A spring strut pulls on the hip-swing lever of an exoskeleton. Its rod slides through a small block that must swivel about a degree in the backplate. Please design that block.

The backplate holds a plain bush, 16 mm bore and 8 mm long including a 1 mm flange that the block bears on. Behind the bush is a recess 24 mm across and 3 mm deep. Taking the flange's face as datum, the rod's axis crosses the swivel axis 13 mm out. The rod runs in a plastic guide, 15 mm outside and 17 mm long, whose 24 mm collar must rest 9 mm from the swivel axis. The spring stands on that collar and presses with 415 N at rest and 800 N at full swing. The block must not work out of its bush. Indoor use, two a year.

Swivel journal and block are one turned piece in 7075. The journal is 15.95 mm and 8.15 mm long, 0.15 more than the bush, so a washer drawn against its end leaves it free to turn. An M6 thread in that end takes the screw, and a 22 mm washer fits in the recess. The core hole is drawn flat, 12.5 mm deep, and stops about 1 mm short of the guide's bore. A common drill's point is 1.5 mm longer and would break 0.35 mm into that bore, so drill 12.5 mm to the tip; that leaves 1.5 mm under the 9.5 mm thread, enough for a bottoming tap.

The block is 30 mm bar with two flats milled 18 mm apart, which puts the collar at its 9 mm. Each flat is 24 mm wide, so the whole collar is carried. The 15 mm cross bore sits 13 mm up and leaves 5.5 mm of metal above and below.

The worst load bends the journal's root with 800 N × 13 mm = 10.4 N m. With the thread taken out, the section modulus is about 390 mm³, so the stress is 27 MPa. Steel would wear better, but for a degree of swivel I keep the lighter metal.

CAD program (OpenSCAD, mm):

```openscad
// Trunnion.

$fn = 96;

LEAD_IN = 0.5;
PITCH = 1;  // M6
STRUT_OFF = 14;
TRUNNION_D = 30;
TRUNNION_L = 26;
TRUNNION_T = 18;
TRUNNION_TAP = 9.5;
GUIDE_OD = 15;
BUSH_FLANGE = 1;
BUSH_D = 16;
TRUNNION_WALL = 7;
TRUNNION_JOURNAL = TRUNNION_WALL + BUSH_FLANGE + 0.15;
JOURNAL_D = BUSH_D - 0.05;
JOURNAL_CHAMFER = 0.3;
eps = 0.01;

// A hole down along -z from its mouth at the origin.
module drill(d, depth) {
    translate([0, 0, -depth])
        cylinder(d = d, h = depth + eps);
}

// A blind thread, with three pitches of core hole under it.
module tap(d, pitch, depth) {
    drill(d, depth);
    drill(d - pitch, depth + 3 * pitch);
}

// A close through hole with its lead-in.
module ream(d, depth, mouth = LEAD_IN) {
    drill(d, depth + eps);
    translate([0, 0, -mouth])
        cylinder(r1 = d / 2, r2 = d / 2 + mouth + eps, h = mouth + eps);
}

module turned_body() {
    rotate_extrude()
        polygon([
            [0, -TRUNNION_JOURNAL],
            [JOURNAL_D / 2 - JOURNAL_CHAMFER, -TRUNNION_JOURNAL],
            [JOURNAL_D / 2, -TRUNNION_JOURNAL + JOURNAL_CHAMFER],
            [JOURNAL_D / 2, 0],
            [TRUNNION_D / 2 - LEAD_IN, 0],
            [TRUNNION_D / 2, LEAD_IN],
            [TRUNNION_D / 2, TRUNNION_L - LEAD_IN],
            [TRUNNION_D / 2 - LEAD_IN, TRUNNION_L],
            [0, TRUNNION_L]
        ]);
}

// Two flats that face along x.
module flats(across, bottom, top) {
    for (way = [1, -1])
        translate([way * across, 0, (bottom + top) / 2])
            cube([across, 2 * across, top - bottom + 2 * eps], center = true);
}

difference() {
    turned_body();
    flats(TRUNNION_T, 0, TRUNNION_L);
    translate([TRUNNION_T / 2, 0, STRUT_OFF - BUSH_FLANGE])
        rotate([0, 90, 0])
            ream(GUIDE_OD, TRUNNION_T);
    translate([0, 0, -TRUNNION_JOURNAL])
        rotate([180, 0, 0])
            tap(6, PITCH, TRUNNION_TAP);
}
```
